Each wheel of an omnidirectional robot has eight free-turning rollers. This is the rigid body inside one roller, 100 mm long, which carries a soft tread outside and bearings inside.

- Tread: polyurethane moulded onto the part. Its outside is a barrel, 43 mm across in the middle and 29.2 mm at the ends. It needs at least 3.5 mm of thickness everywhere but at its rounded end edges, and must not creep or peel.
- Bearings: one drawn-cup needle bearing at each end, 14 mm outside and 14 mm long, within 1 mm of the end face. They must not walk inward.
- A fixed 10 mm shaft passes through.
- A hardened thrust race, 20 mm outside and 1 mm thick, is bonded to each end face.
- Load: 1.9 kN radial anywhere along the roller, and 560 N along its axis at peak torque.
- 1,920 a year.

A needle bearing's thin cup takes its shape from its seat, so the seats must be round and in line. Bar of 6061 aluminium, drilled through and reamed at both ends, gives that at low weight.

The seats are 13.97 mm, a light press, and 15 mm deep. Below them the bore narrows, which stops the cup from walking in. Between them an 11 mm bore clears the shaft by 0.5 mm all round.

Outside, the core is 31 mm over its middle 30 mm and tapers to 21 mm at the ends. It roughly follows the barrel, so the tread is 6 mm thick in the middle and 4.1 mm beside its rounded ends. The 21 mm end face supports the thrust race out to its rim and leaves 3.5 mm of wall round the bearing.

Four grooves, 3 mm wide, key the tread against axial load. The surface is tumbled matt and primed for the bond.

The part in FreeCAD (millimetres):

```python
"""Roller core."""

import math
import FreeCAD as App
import Part
from FreeCAD import Vector

ROLLER_L = 100
CORE_D = 31
CORE_END_D = 21
CORE_BELLY = 30
CORE_KEYS, CORE_KEY_W = [(8, 28), (38, 21)], 3  # from, diameter: grooves that anchor the tread
NEEDLE_D = 14
NEEDLE_L = 14
NEEDLE_SEAT, SEAT_DEPTH, SEAT_MOUTH, CORE_BORE = NEEDLE_D - 0.03, NEEDLE_L + 1, 0.4, 11  # R6, for a drawn cup in aluminium; the seat's floor stops it from walking in


def section(*corners):
    """Half section of a turned piece. Corners are (diameter, z), or (diameter, z, chamfer)."""
    points = []
    for k, corner in enumerate(corners):
        here = Vector(corner[0] / 2, 0, corner[1])
        beside = [Vector(c[0] / 2, 0, c[1]) for c in (corners[k - 1], corners[(k + 1) % len(corners)])]
        points += [here + (p - here).normalize() * corner[2] for p in beside] if len(corner) > 2 else [here]
    return Part.Face(Part.makePolygon(points + points[:1]))


def core_section():
    end, belly = ROLLER_L / 2, CORE_BELLY / 2
    floor, drill = end - SEAT_DEPTH, NEEDLE_D - 0.25
    point = (drill - CORE_BORE) / 2 / math.tan(math.radians(59))
    outside = lambda z: CORE_D - (CORE_D - CORE_END_D) * max(z - belly, 0) / (end - belly)
    inner_key, outer_key = [[(outside(z), z), (d, z), (d, z + CORE_KEY_W), (outside(z + CORE_KEY_W), z + CORE_KEY_W)] for z, d in CORE_KEYS]
    half = [*inner_key, (CORE_D, belly), *outer_key, (CORE_END_D, end), (NEEDLE_SEAT, end, SEAT_MOUTH), (NEEDLE_SEAT, floor), (drill, floor), (drill, floor - 0.5), (CORE_BORE, floor - 0.5 - point)]
    return section(*[(d, -z, *edge) for d, z, *edge in half[::-1]], *half)


core = core_section().revolve(Vector(0, 0, 0), Vector(0, 0, 1), 360)

result = core
Part.show(result)
```
